Design the tread for the two driven wheels of a 440 g toy robot that runs on hard floors and thin rugs.

- Axle height: 16 mm above the floor.
- Hub: a plastic rim 26 mm across and 6 mm wide, tapering by 0.14 mm toward the outside. A 28.4 mm flange closes its inner side; the outer side is open.
- The wheel runs in a chassis opening 9.4 mm wide.
- Load: about 1.5 N in normal running, and 46 N when a child leans on the toy.
- Drive: up to 2.8 N at the tread. The tread must not creep round or off the rim.
- It must not mark floors, and should go on by hand without glue.
- 120,000 a year.

Grip without glue has to come from stretch. The tyre's bore is 25.1 to 25.2 mm at its edges and slightly less in the middle, so the 26 mm rim stretches it by a little over 3%. That is easy by hand, and the friction holds it against the drive.

A thermoplastic elastomer grips floors and is injection moulded like the other plastics, with no curing.

The axle height demands 32 mm across on the rim. Moulded at that size, the tyre would swell with the stretch to about 32.7 mm, and the axle would stand about 0.35 mm too high. So it is moulded 31.3 mm across. It is 6 mm wide to fill the rim. About 3 mm of rubber then cushions hard floors. The edges are rounded by 1.2 mm, so they do not catch on rugs as the robot turns.

Tread and bore both change size slightly at mid-width. The mould parts at the tread's crown, so each half releases the tread.

The part in FreeCAD (millimetres):

```python
"""Tyre."""

import FreeCAD as App
import Part
from FreeCAD import Vector

WHEEL_R = 16.0
TYRE_W = 6.0
RIM_D = 26.0
TYRE_STRETCH = 0.4
TYRE_SWELL = 0.35  # the stretch adds this to the tread's radius, which is WHEEL_R on the rim


def turned(profile):
    """A body of revolution from (radius, height) points."""
    points = [Vector(r, 0, z) for r, z in profile]
    section = Part.Face(Part.makePolygon(points + points[:1]))
    return section.revolve(Vector(0, 0, 0), Vector(0, 0, 1), 360)


def make_tyre():
    inner, outer = RIM_D / 2 - TYRE_STRETCH, WHEEL_R - TYRE_SWELL
    tyre = turned([(inner, 0), (outer - 0.06, 0), (outer, TYRE_W / 2), (outer - 0.06, TYRE_W), (inner - 0.03, TYRE_W), (inner - 0.06, TYRE_W / 2)])
    shoulders = [e for e in tyre.Edges if isinstance(e.Curve, Part.Circle) and abs(e.Curve.Radius - (outer - 0.06)) < 1e-4]
    return tyre.makeFillet(1.2, shoulders)


result = make_tyre()
Part.show(result)
```
